- Job: holds a mobile robot's two charging contacts and, midway between them, the infrared receiver that guides it onto its dock.
- Datum: the underside of the floor plate on the centre line, where y = 0 is the contacts' seating plane; y runs forward.
- Contacts: 50 mm apart, 14 mm below the datum, facing rearward. Each has a 16 mm head and an M6 stud 32 mm long, with nuts and a cable lug behind. They carry 29.2 V and 8 A and must be insulated.
- Receiver: a barrel M10 x 0.75, 25 mm long, with a nut behind.
- The rear cover has an opening of 96 x 22 mm with 8 mm corners, centred on the receiver.
- The floor plate, 8 mm aluminium, begins at y = 33 and can be tapped.
- Load: 220 N forward if the robot drives hard into the dock.
- 150 a year.

The contacts need an insulator that fills the cover's opening and reaches forward to the plate. I make both as one sintered PA12 piece, dyed black, with no insulating sleeves.

- Front: 94 x 20 mm, which leaves 1 mm all round in the opening, so the cover never carries the docking force.
- Depth: 19 mm. The M6 studs keep 13 mm behind it for nuts and lug, and the receiver 6 mm for its nut. Under a closed foot that nut can't be turned: it is 16 mm across flats, so its corners reach 9.2 mm from the receiver's axis, and the foot's underside lies only 9 mm above it. A spanner's head, about 36 mm wide, needs more still. So the foot has a window over the nut, 32 mm wide, from y = 16 to y = 32. The nut is tightened before the block goes under the plate.
- Holes: 6.6 mm for the studs and 10.5 mm for the receiver.
- Foot: 5 mm thick, running to y = 48, so that it laps the plate by 15 mm. Two 4.5 mm holes, 78 mm apart at y = 40, take screws from below.
- Strength: 220 N acts 14 mm below the plate, about 3.1 N m. Beside the window 62 mm of the foot's 94 mm width is left, 5 mm thick. Over that it is 12 MPa, low for PA12.

CAD program (CadQuery, mm):

```python
"""Contact block. The origin is the brief's datum, but forward is -y here: the brief's y = 40 is y = -40."""

import cadquery as cq

PIR_HOLE = 10.5
BASE_L = 600
PLATE = (352, BASE_L - 70)
PLATE_Z = 100
CHARGE_Z = 86
CHARGE_OPENING = (96, 22)
CHARGE_R = 8
CHARGE_PLAY = 1
CONTACT_PITCH = 50
BLOCK_Y, BLOCK_T, BLOCK_FOOT, BLOCK_FOOT_T, BLOCK_SCREWS, BLOCK_SCREW_Y = BASE_L / 2 - 2, 19, 48, 5, 78, PLATE[1] / 2 - 7
NUT_WINDOW, NUT_WINDOW_Y, NUT_WINDOW_R = (32, 16), -24, 2  # room for a 16 mm spanner; the rear corners lie in the block, out of its way
CLEARANCE = {3: 3.4, 4: 4.5, 5: 5.5, 6: 6.6, 8: 9}
SIDES = (1, -1)  # left, right


def pair(across):
    return [(x * across / 2, 0) for x in SIDES]


FRONT = cq.Workplane("XZ", origin=(0, 0, CHARGE_Z - PLATE_Z))

block = (
    FRONT.rect(CHARGE_OPENING[0] - 2 * CHARGE_PLAY, CHARGE_OPENING[1] - 2 * CHARGE_PLAY)
    .extrude(BLOCK_T)
    .edges("|Y")
    .fillet(CHARGE_R - CHARGE_PLAY)
)
foot = (
    cq.Workplane("XY")
    .center(0, -(BLOCK_FOOT + BLOCK_T / 2) / 2)
    .rect(CHARGE_OPENING[0] - 2 * CHARGE_PLAY, BLOCK_FOOT - BLOCK_T / 2)
    .extrude(-BLOCK_FOOT_T)
    .edges("|Z")
    .fillet(3)
)
# the window over the receiver's nut
window = (
    cq.Workplane("XY")
    .center(0, NUT_WINDOW_Y)
    .rect(*NUT_WINDOW)
    .extrude(-BLOCK_FOOT_T)
    .edges("|Z")
    .fillet(NUT_WINDOW_R)
)
contacts = FRONT.pushPoints(pair(CONTACT_PITCH)).circle(CLEARANCE[6] / 2).extrude(BLOCK_T)
dock_eye = FRONT.circle(PIR_HOLE / 2).extrude(BLOCK_T)
screws = (
    cq.Workplane("XY", origin=(0, BLOCK_SCREW_Y - BLOCK_Y, 0))
    .pushPoints(pair(BLOCK_SCREWS))
    .circle(CLEARANCE[4] / 2)
    .extrude(-BLOCK_FOOT_T)
)

result = block.union(foot).cut(window).cut(contacts).cut(dock_eye).cut(screws)
```
